Four menu keys of a handheld laboratory instrument need one piece that passes the finger's push to four board switches and returns by itself; 8,000 are needed a year, and users wipe them with isopropanol. Taking the midpoint between the keys on the housing's inner face as datum, the 1.8 mm wall has two arrow-shaped openings, about 8 × 6.9 mm, at 5 mm up and down, and two upright ovals, about 12 × 5.4 mm, at 8.2 mm left and right. The board, 25 mm wide, is screwed down 4 mm behind that face, with a switch 2.5 mm high (1.6 N, 0.25 mm travel) under each opening; screw bosses of 4 mm stand 9.8 mm below the datum, 7.8 mm either side, and 13.7 mm above it, 9.3 mm either side. Openings and bosses lean 10° from square to the wall, lower toward the outside; the openings' places hold at mid-wall, the bosses' 2.5 mm behind the wall's inner face.

Silicone, compression moulded, makes keys, webs and rim in one piece that stands wiping with alcohol.

The sheet is 21.6 × 25 mm, with its two lower corners cut out round the bosses. Its rim is 1 mm wide and 4.4 high in a 4 mm space, so the board squeezes it by 0.4 and holds the mat without fasteners. Inside the rim the web is 0.6 thick, thin enough to bend under a key.

Each key fills its opening with up to 0.35 mm of play at mid-wall, about 0.2 at the wall's faces, where the lean shifts the opening by 0.16, and stands 1.4 proud of the wall, with its top edge rounded by 0.5. Behind it a plunger of 2.6 mm ends 0.3 above the switch. That gap keeps the squeezed mat from resting on the switch; with the switch's own 0.25 the key travels 0.55 mm.

The model, in build123d:

```python
"""Key mat. X runs down the wall, Z into the housing from the wall's inner face; the midpoint between the keys is at X = 54, Y = 0."""

import math
from build123d import *

WALL = 1.8
SIDES = (1, -1)
KEYS_U = 54
ARROW_OFF = 5
SIDE_KEY_V = 8.2
KEY_PROUD = 1.4
ARROW = [(-3.5, 0), (-3.4, -1.8), (-2.6, -3.1), (0, -2.9), (2.7, -1.7), (3.8, 0), (2.7, 1.7), (0, 2.9), (-2.6, 3.1), (-3.4, 1.8)]
OVAL = [(0, -2.3), (2.5, -2.2), (4.7, -1.8), (5.7, -0.6), (4.7, 1), (2.5, 2), (0, 2.4), (-2.5, 2), (-4.7, 1), (-5.7, -0.6), (-4.7, -1.8), (-2.5, -2.2)]
KEYS = {"up": (KEYS_U - ARROW_OFF, 0, ARROW, 180), "down": (KEYS_U + ARROW_OFF, 0, ARROW, 0),
        "menu": (KEYS_U, SIDE_KEY_V, OVAL, 0), "enter": (KEYS_U, -SIDE_KEY_V, OVAL, 180)}
MAT_L, MAT_T, MAT_RIM, MAT_SQUEEZE = 21.6, 0.6, 1, 0.4
SWITCH_H = 2.5
KEY_GAP = 0.3
BOARD_W = 25
BOARD_DEEP = 5.8
BOARD_SCREWS = [(u, s * v) for u, v in ((4.8, 9.3), (40.3, 9.3), (63.8, 7.8)) for s in SIDES]
LOW = (Align.CENTER, Align.CENTER, Align.MIN)


def key_outline(u, v, points, turn, grow=0):
    spline = Edge.make_spline([Vector(p) * (1 + grow / Vector(p).length) for p in points], periodic=True)
    return Pos(u, v) * Rot(Z=turn) * Face(Wire([spline]))


rim = BOARD_DEEP - WALL
with BuildPart() as mat:
    with BuildSketch() as sheet:
        with Locations((KEYS_U, 0)):
            Rectangle(MAT_L, BOARD_W)
        with Locations(*[(u + 3.5, v + math.copysign(3.5, v)) for u, v in BOARD_SCREWS[-2:]]):  # round the board's lower bosses
            RectangleRounded(12, 12, 2.4, mode=Mode.SUBTRACT)
    extrude(amount=rim + MAT_SQUEEZE)
    with BuildSketch(Plane.XY.offset(MAT_T)):
        offset(sheet.sketch, -MAT_RIM)
    extrude(amount=rim, mode=Mode.SUBTRACT)
    for key in KEYS.values():
        extrude(key_outline(*key), amount=WALL + KEY_PROUD, dir=(0, 0, -1))
    fillet(mat.edges().group_by(Axis.Z)[0], 0.5)
    with Locations(*[key[:2] for key in KEYS.values()]):  # plungers
        Cylinder(1.3, rim - SWITCH_H - KEY_GAP, align=LOW)

result = mat.part
```
